In a power-off motor brake, a flat plate is pressed against a friction disc by six springs and pulled back 0.15 mm by a magnet. All positions are from the shaft axis: the magnet's inner pole spans 13 to 23 mm across and its outer pole 36 to 50; the springs, 4 mm wide and 94 N together, push at radius 21.5 from 15°, every 60°; three 5.5 mm posts that take its torque of 0.57 N m stand at radius 22 from 45°, and three screw heads, 4.5 mm wide and 2.5 mm high on the pole face, at radius 22 from 105°. The friction ring is 32 to 37.5 mm across, the shaft 7.8 mm and the housing's bore 51 mm. Thickness comes directly off the gap and may vary by 0.01 mm either way; yearly need, 6,000.

The plate must carry flux and be flat and exact in thickness. Low-carbon DC01 is stamped to outline, ground on both faces and nickel-plated, to 2.8 ± 0.01 mm in all.

The thickness follows from the flux. To pull 94 N, the inner pole's 283 mm² needs at most about 0.9 T. At that pole's rim the plate offers 2π × 11.5 × 2.8 = 202 mm², so it runs at about 1.3 T, short of saturation.

It is 50 mm across, to cover the outer pole, with a 12 mm bore well clear of the shaft. Six equal notches, 5.7 mm wide and open to the rim, serve both jobs: three slide on the posts with 0.2 mm of play and three clear the screw heads by 0.6 mm a side. Each spring lands on solid metal midway between two notches.

CAD program (CadQuery, mm):

```python
"""Armature. Three notches run on the spacers, three clear the mounting screws."""

import cadquery as cq

BRAKE_D = 50
BRAKE_SCREW_R = 22
SPACER_ANGLE = 45
ARMATURE_T, ARMATURE_BORE = 2.8, 12
SPACER_D = 5.5
BRAKE_NOTCH_W = SPACER_D + 0.2  # this play lets the plate rock 0.5 degrees on the spacers; with the disc's play on its square hub, the braked shaft rocks 1.2 degrees
bore = ARMATURE_BORE
thickness = ARMATURE_T
notches = 6
start = SPACER_ANGLE

slots = (
    cq.Workplane("XY")
    .polarArray(BRAKE_SCREW_R + 2, start, 360, notches)
    .slot2D(4 + BRAKE_NOTCH_W, BRAKE_NOTCH_W)
    .extrude(thickness)
)

disc = (
    cq.Workplane("XY")
    .circle(BRAKE_D / 2)
    .circle(bore / 2)
    .extrude(thickness)
    .cut(slots)
)

result = disc
```
